- Carries one side of a 30 kg sheet-steel hood that overhangs the front of a machine. Nothing may stand under the overhang, as products pass there.
- Datum: the hood's front face. Two uprights, 38.1 mm square, end under the rail, centred 404 and 831 mm behind it. The cabinet ends at 850 mm.
- A brace on the front upright supports the rail's underside from 335 to 362 mm.
- The hood is lowered from above. Its front lip turns in by 12 mm at the bottom.
- A mounting strip 25.4 mm high is welded to the outer face, from 57.5 to 817.5 mm.
- Loads: 150 N of hood, spread along the rail, and 300 N from someone leaning on the front end.
- 200 a year, for indoor use.

The leaning person decides the section, not the hood. 300 N at the front end acts 310 mm ahead of the brace and gives 93 N m. A 38.1 mm square steel tube with a 6.35 wall has a section modulus of 7,400 mm³, so the stress is 13 MPa. Without the brace, and resting freely on both uprights, which are 427 mm apart, the end sinks by 300 x 379² x (379 + 427) / (3 x 210,000 x 140,900) = 0.39 mm, so the hood feels firm.

The square section matches the uprights, so it sits fully on their tops, and its outer face leaves 3.3 mm of flat above and below the strip, enough for a 3 mm fillet weld.

The rail is one sawn length of 825 mm, running from 25 mm to the back of the cabinet. Starting at 25 mm keeps it 13 mm behind the hood's lip, which can then pass it on the way down. It is welded in place and coated with the frame.

The part in OpenSCAD (millimetres):

```openscad
// Hood rail, along z from its front end, which lies 25 mm behind the hood's front face; y points down, so the vent hole is in the underside.

$fn = 96;

CAB_D = 850;
TUBE = 38.1;
TUBE_WALL = 6.35;
TUBE_R = 3;
VENT = 3.5;
HOOD_RAIL_Y = 25;
eps = 0.01;

length = CAB_D - HOOD_RAIL_Y;

module section() {
    difference() {
        offset(r = TUBE_R) square(TUBE - 2 * TUBE_R, center = true);
        square(TUBE - 2 * TUBE_WALL, center = true);
    }
}

difference() {
    linear_extrude(height = length) section();
    translate([0, TUBE / 2 + eps, length / 2])
        rotate([90, 0, 0])
            cylinder(d = VENT, h = TUBE_WALL + 2 * eps);
}
```
